Ahead of a rifle rest's cradle, a sliding stop tells the shooter how far to push the rifle forward. The part to design carries that stop.

- Datum: the cradle's front face, x = 0, forward positive.
- The cradle has an M8 × 1.25 thread, 13 mm deep.
- In front of it come a 3 mm plate, an M8 nut 6.8 mm thick and a washer 2 mm thick. The part must bear on the washer at x = 11.8.
- The stop has a 10 mm bore, 20.7 mm long, and is clamped by a thumb screw. It must travel at least 70 mm with its whole bore supported.
- The rest's front feet stand at x = 124. The part may not pass them, or a push on its end would tip the rest.
- Load: 150 N down on the front end, with no lasting bend.
- Outdoors; 300 a year.

A round rod 9.9 mm in diameter slides in the stop's 10 mm bore. It is 105 mm long beyond the washer: 84 mm of travel, with the end at x = 116.8, still behind the feet.

The load decides the material. The weakest section is the first thread root, 6.47 mm in diameter and 107 mm from the end: 16 Nm gives 604 MPa. Common stainless would bend. Alloy steel 42CrMo4, hardened and tempered, yields at about 900 MPa.

There is no relief groove behind the thread. A normal one, 6 mm in diameter, would raise the stress to 743 MPa. The thread runs out inside the washer instead. Its 22.5 mm length passes washer, nut and plate and enters the cradle by 10.7 mm.

The rod is turned, threaded, hardened, ground and nickel plated, so that the stop slides smoothly and damp does no harm.

The model, in CadQuery:

```python
"""Stop rod. Hardened and tempered; its thread runs out under the washer.

z points forward from the shoulder that bears on the washer: z = 0 is the brief's x = 11.8.
"""

import cadquery as cq

PITCH = {3: 0.5, 4: 0.7, 5: 0.8, 6: 1, 8: 1.25, 10: 1.5}  # ISO metric coarse
play = 0.05
wide_play = 0.1
rod_d = 10
rod_l = 105
rod_m = 8
rod_thread_l = 22.5

rod = (
    cq.Workplane("XY")
    .circle((rod_m - play) / 2)
    .extrude(-rod_thread_l)
    .faces("<Z")
    .chamfer(0.8 * PITCH[rod_m])
    .faces(">Z")
    .workplane()
    .circle((rod_d - wide_play) / 2)
    .extrude(rod_l)
    .faces(">Z")
    .chamfer(1)
)

result = rod
```
